A cable carrier hangs beside a lifting carriage and moves with it. This part joins the carrier's moving end to the carriage.

Positions are sideways from the carriage's middle and up from the axis of its boom tube, all on the carriage plate's flat front face.
- Two M10 screws that hold a bearing block pass the plate at 41 mm sideways, 56 and 118 mm up. Their 16 mm heads can clamp the part.
- The carrier's end fitting is 68 mm wide, centred 116 mm out, with two M5 holes 98 and 134 mm out, 25 mm up.
- Keep clear of the welded tube, 88.9 mm across, and of a rib whose side is 20 mm from the middle.
- Load: carrier and cables, about 30 N with jolts.
- Yearly need: 60.

Thirty newtons asks for almost no strength, so the shape is about getting from the screws to the carrier round the tube. Everything lies in one plane, and a flat laser-cut plate does it without a bend. I use 3 mm S355, thin enough to go under the two M10 heads.

The upright strip is 23 mm wide, enough for the 16 mm heads round 11 mm holes. It starts 29 mm from the middle, which leaves 9 mm beside the rib. The lower edge then runs down at a slant and passes the tube 9 mm off, clear of its weld.

The foot is 26 mm high and reaches 150 mm out, level with the fitting's outer side, with two 5.5 mm holes for its screws. Corners have a 5 mm radius, since hands come near.

The model, in FreeCAD:

```python
"""Carrier arm.

X is sideways from the carriage's middle, with the carrier on the minus side.
Y counts up from the floor, not from the boom tube's axis, which is at Y = 562.
The back, at Z = 0, lies on the carriage plate.
"""

import FreeCAD as App
import Part
from FreeCAD import Vector

SIDES = (-1, 1)
CLEAR = {3: 3.4, 4: 4.5, 5: 5.5, 6: 6.6, 8: 9, 10: 11, 12: 13.5, 18: 20}


def corners(x, y):
    return [(i * x, j * y) for i in SIDES for j in SIDES]


BLOCK_HOLES, BLOCK_ZS = corners(41, 31), (224, 649)  # 82 x 62 pattern of a flanged size 35 block
CARRIER_Y = -116
CARRIER_Z = 565
BRACKET_T = 3
FITTING_SCREWS = [(-18, 22), (18, 22)]
ARM_OUTLINE = [(-52, 690), (-29, 690), (-29, 608), (-70, 570), (-150, 570), (-150, 596), (-76, 596), (-52, 619)]


def through(points, t, d):
    """Bores down through a plate of thickness t."""
    return [Part.makeCylinder(d / 2, t + 2, Vector(x, y, -1)) for x, y in points]


ARM_BORES = through([(CARRIER_Y + y, CARRIER_Z + z) for y, z in FITTING_SCREWS], BRACKET_T, CLEAR[5])


def carrier_arm_blank():
    points = [Vector(y, z, 0) for y, z in ARM_OUTLINE]
    face = Part.Face(Part.makePolygon(points + points[:1]))
    plate = face.extrude(Vector(0, 0, BRACKET_T))
    upright = [e for e in plate.Edges if abs(e.CenterOfMass.z - BRACKET_T / 2) < 0.01]
    plate = plate.makeFillet(5, upright)
    return plate.cut(through([(y, BLOCK_ZS[1] + z) for y, z in BLOCK_HOLES if y < 0], BRACKET_T, CLEAR[10]))


result = carrier_arm_blank().cut(ARM_BORES)
Part.show(result)
```
